Under the rollers of the pasta machine, the finished sheet drops between two side plates and has to leave at the back. I need the piece that closes the front and turns the sheet that way.

Measure (y, z) from the table top below the machine's centre, y to the rear. The plates' inner faces are 150 mm apart; they are 1.2 mm thick and may be pierced. Their legs have their front edge at about y = -28 at the bottom and -24 at z = 76. The base's top is at z = 10. The front roller is 24 mm across on (-10.5, 97.5). A thin scraper below it comes forward to y = -17.8 between z = 74 and 81.5, and needs room to flex.

The load is only dough and a cleaning brush. It touches food. We need 100,000 a year, fitted without tools if possible.

With almost no load, a folded sheet is enough: 0.5 mm 430 stainless steel, trimmed and bent in a progressive die, then chrome flashed. It is 149.6 mm wide, leaving 0.2 mm at each plate.

The main wall stands at y = -19, inside the legs and 0.9 mm in front of the scraper. Its top edge leans back over the scraper's upper edge and ends about 1.7 mm from the roller, which closes the front without rubbing. At the bottom a 7 mm foot turns to the rear, 0.25 mm above the base, and leads the dough out that way.

Two tabs at each end, 8 mm wide and 30 mm apart, go through slots in the plates, so there are no screws. Each tab has a tapered nose 1.5 mm long that finds its slot as the second plate goes on. All bends have a 1 mm inner radius, twice the thickness.

The part in CadQuery (millimetres):

```python
"""Apron, drawn in the side view: X is the machine's y, Y its z, and Z runs along the rollers from midway between the plates."""

import cadquery as cq
from math import atan2, cos, degrees, radians, sin


def polar(r, angle, about=(0, 0)):
    return about[0] + r * cos(radians(angle)), about[1] + r * sin(radians(angle))


HALF = 75
PLATE_T = 1.2
SPAN, TAB_NOSE, TAB_TAPER = HALF - 0.2, 1.5, 0.8  # a tapered nose leads each tab into its slot
TAB_END = HALF + PLATE_T + TAB_NOSE
LINE, T, R = [(-15.5, 84.5), (-19, 83), (-19, 10.5), (-12, 10.5)], 0.5, 1
TABS = [(1, 29, 8), (1, 59, 8)]  # flat, place along it, width


def flat_angle(start, end):
    return degrees(atan2(end[1] - start[1], end[0] - start[0]))


def band(line, t, r):
    """A bent strip, r the inside radius of its left-hand bends."""
    angles = [flat_angle(start, end) for start, end in zip(line, line[1:])]
    inner, outer = [], []
    for point, a, b in zip(line, angles[:1] + angles, angles + angles[-1:]):
        miter = t / 2 / cos(radians((b - a) / 2))
        inner.append(polar(miter, (a + b) / 2 + 90, point))
        outer.append(polar(miter, (a + b) / 2 - 90, point))

    body = (
        cq.Workplane("XY", origin=(0, 0, -SPAN))
        .polyline(inner + outer[::-1])
        .close()
        .extrude(2 * SPAN)
    )
    for corners, radius in ((inner[1:-1], r), (outer[1:-1], r + t)):
        for x, y in corners:
            body = body.edges(cq.selectors.NearestToPointSelector((x, y, 0))).fillet(radius)
    return body


def tab_places(line, tabs):
    """Each tab's plane, X along its flat, and its width."""
    for flat, along, width in tabs:
        start, end = line[flat:flat + 2]
        angle = flat_angle(start, end)
        x_dir = (*polar(1, angle), 0)
        normal = (*polar(1, angle - 90), 0)
        yield cq.Plane((*polar(along, angle, start), 0), x_dir, normal), width


def tab_outline(width):
    half, shoulder = width / 2, TAB_END - TAB_NOSE
    side = [(half - TAB_TAPER, -TAB_END), (half, -shoulder), (half, shoulder), (half - TAB_TAPER, TAB_END)]
    return side + [(-u, -v) for u, v in side]


part = band(LINE, T, R)
for plane, width in tab_places(LINE, TABS):
    tab = (
        cq.Workplane(plane)
        .workplane(offset=-T / 2)
        .polyline(tab_outline(width))
        .close()
        .extrude(T)
    )
    part = part.union(tab)

result = part
```
